All power, signals and air enter a robot through this panel. It closes a cast box whose rear face is 250 wide and 304 high, open over 214 by 268.

Positions are (x, y) in mm from the middle. Box threads, M6: x = ±116 at y = ±48 and ±140, and (0, ±143). Sockets, window and M4 screw pitch: power (16, −48), 36 × 112, 32 × 130; encoder (−72, 28), 36 × 64, 32 × 83; spare (−64, −62), 22 × 40, 32 × 52, shut by a plate until it is needed. Round fittings: an M25 at (76, 30); M20 at (60, 108), (28, 48), (−2, 48), (−32, 48), (13, 78) and (−17, 78), each with its own nut. Behind the panel a circuit board stands on four M3 posts, 10 long, at (−62 ± 30, −66 ± 40), and an M6 earth post at (70, −100). IP54, brick dust, cables tugged now and then; 100 a year.

With this many windows in a flat sheet, laser cutting is the plain choice: a new socket then costs a changed drawing, not a tool. The thread holes are drilled, to 2.5, 3.3 and 5: the smallest is only 0.4 of the thickness, too narrow for a clean laser cut. Mild steel, painted, is enough behind a gasket compound. But paint insulates, and painted all over the panel would not be safely earthed. Before painting, mask all threads and, on the inner face, a spot of 16 round the earth post and of 8 round each of the board's posts, which earth the cable screens. Once the posts are tight, a smear of grease keeps the steel that is left bare from rusting.

I make it 6.35 thick so that the sheet itself can be tapped. M4 gets nine turns and M6 six, so the rectangular sockets, the board and the earth post need no loose nuts. The thickness also keeps the panel flat between its ten screws, which matters for the seal.

The outline matches the box's face, 250 by 304, with corners of 6. The windows for the rectangular sockets have corners of 3. Round holes are 25.4 and 20.4, a little over the fittings' threads. The ten holes to the box are plain 6.6.

The board covers the whole spare window from 10 behind. A socket like the other two reaches some 6 behind the panel, which leaves only 4 for its wires. Before a socket is fitted there, the board must go on longer posts, of 40, which leave 34, and its leads from the encoder socket must be 30 longer; the panel stays as it is.

The model below shows each thread at its full diameter, and its hole table names them. Leave these 17 holes out of the laser's file: cut at that size, they could not be tapped.

The part in build123d (millimetres):

```python
"""Connector panel."""

import math
from functools import cache
from build123d import *

CLEARANCE = {3: 3.4, 4: 4.5, 5: 5.5, 6: 6.6, 8: 9, 10: 11, 12: 13.5, 16: 17.5, 20: 22, 24: 25}


def top(x, y, z):
    return Location((x, y, z))


def rear(x, y, z):
    return Plane((x, y, z), x_dir=(0, -1, 0), z_dir=(-1, 0, 0)).location


def grid(place, xs, ys):
    return [place * Pos(x, y) for x in xs for y in ys]


def both(value):
    return -value, value


def rounded(width, height, radius):
    return [(x * width / 2, y * height / 2, radius) for x, y in ((-1, -1), (1, -1), (1, 1), (-1, 1))]


def turned(profile):
    """A body of revolution about z from (diameter, z) corners; a third number breaks that corner."""
    points = []
    for k, corner in enumerate(profile):
        here = Vector(corner[0] / 2, corner[1])
        beside = [Vector(c[0] / 2, c[1]) for c in (profile[k - 1], profile[(k + 1) % len(profile)])]
        points += [here + (b - here).normalized() * corner[2] for b in beside] if len(corner) > 2 else [here]
    with BuildPart() as body:
        with BuildSketch(Plane.XZ):
            Polygon(*[(p.X, p.Y) for p in points], align=None)
        revolve(axis=Axis.Z)
    return body.part


HOLE_TABLE = []  # as on a drawing: every hole that has been cut, for the machinist


def bore(places, *steps, lead=0, above=0, thread=0, fit=0, fine=0):
    """Cuts a stepped hole at each place: (diameter, depth) from the face inward, with a lead-in chamfer at its mouth.
    Thread and fit name the diameter that is tapped, or held to H7; fine is the pitch of a fine thread."""
    places = places if isinstance(places, list) else [places]
    HOLE_TABLE.append(dict(places=places, steps=steps, lead=lead, above=above, thread=thread, fit=fit, fine=fine))
    mouth = steps[0][0] + 2 * lead
    profile = [(0, above), (mouth, above)] + ([(mouth, 0)] if above and lead else []) + ([(steps[0][0], -lead)] if lead else [])
    for (d, depth), (then, _) in zip(steps, (*steps[1:], (0, 0))):
        profile += [(d, -depth), (then, -depth)]
    tool = turned(list(dict.fromkeys(profile)))
    with Locations(*places):
        add(tool, mode=Mode.SUBTRACT)


def tap_through(places, size, wall):
    """Shown at the thread's full diameter, not at that of its drill."""
    bore(places, (size, wall), thread=size)


def contour(corners):
    """A closed line through (x, y) or (x, y, radius) corners."""
    runs = []
    for k, corner in enumerate(corners):
        here, radius = Vector(*corner[:2]), corner[2] if len(corner) > 2 else 0
        back, on = [(Vector(*c[:2]) - here).normalized() for c in (corners[k - 1], corners[(k + 1) % len(corners)])]
        half = math.radians(back.get_angle(on)) / 2
        reach, sag = radius / math.tan(half), radius / math.sin(half) - radius
        runs.append([here + back * reach, here + (back + on).normalized() * sag, here + on * reach] if radius else [here])
    edges = []
    for run, following in zip(runs, runs[1:] + runs[:1]):
        edges += [Edge.make_three_point_arc(*run)] if len(run) == 3 else []
        edges += [Edge.make_line(run[-1], following[0])] if (run[-1] - following[0]).length > 1e-4 else []
    return Wire(edges)


def plate(corners, thickness, plane=Plane.XY):
    with BuildPart() as body:
        extrude(plane * Face(contour(corners)), thickness, dir=plane.z_dir)
    return body.part


BOX_REAR = -515
PANEL_FACE = rear(BOX_REAR, 0, 158)
PANEL_SCREWS = grid(PANEL_FACE, both(116), (-140, -48, 48, 140)) + grid(PANEL_FACE, [0], both(143))
PANEL_THICK = 6.35
POWER_SOCKET = (Pos(16, -48), (36, 112), (32, 130))
ENCODER_SOCKET = (Pos(-72, 28), (36, 64), (32, 83))
USER_SOCKET, FIELDBUS_GLAND = Pos(76, 30), Pos(60, 108)
AIR_PORTS = [Pos(x, y) for x, y in ((28, 48), (-2, 48), (-32, 48), (13, 78), (-17, 78))]
EARTH_STUD = Pos(70, -100)
SPARE_SOCKET = (Pos(-64, -62), (22, 40), (32, 52))
BOARD = (70, 90)
BOARD_AT = Pos(-62, -66)
BOARD_HOLES = grid(Location(), both(BOARD[0] / 2 - 5), both(BOARD[1] / 2 - 5))


def socket_screws(socket):
    return grid(socket[0], both(socket[2][0] / 2), both(socket[2][1] / 2))


def user_holes(face, socket, ports):
    bore(face * socket, (25.4, PANEL_THICK))
    bore([face * p for p in ports], (20.4, PANEL_THICK))


@cache
def make_connector_panel():
    face = top(0, 0, PANEL_THICK)
    with BuildPart() as panel:
        add(plate(rounded(250, 304, 6), PANEL_THICK))
        for socket in (POWER_SOCKET, ENCODER_SOCKET, SPARE_SOCKET):
            add(socket[0] * plate(rounded(*socket[1], 3), PANEL_THICK), mode=Mode.SUBTRACT)
            tap_through([face * p for p in socket_screws(socket)], 4, PANEL_THICK)
        user_holes(face, USER_SOCKET, AIR_PORTS + [FIELDBUS_GLAND])
        tap_through([face * BOARD_AT * p for p in BOARD_HOLES], 3, PANEL_THICK)  # the inner face is kept free of paint, 8 across
        tap_through(face * EARTH_STUD, 6, PANEL_THICK)  # likewise, 16 across
        bore([face * PANEL_FACE.inverse() * p for p in PANEL_SCREWS], (CLEARANCE[6], PANEL_THICK))
    return panel.part


result = make_connector_panel()
```
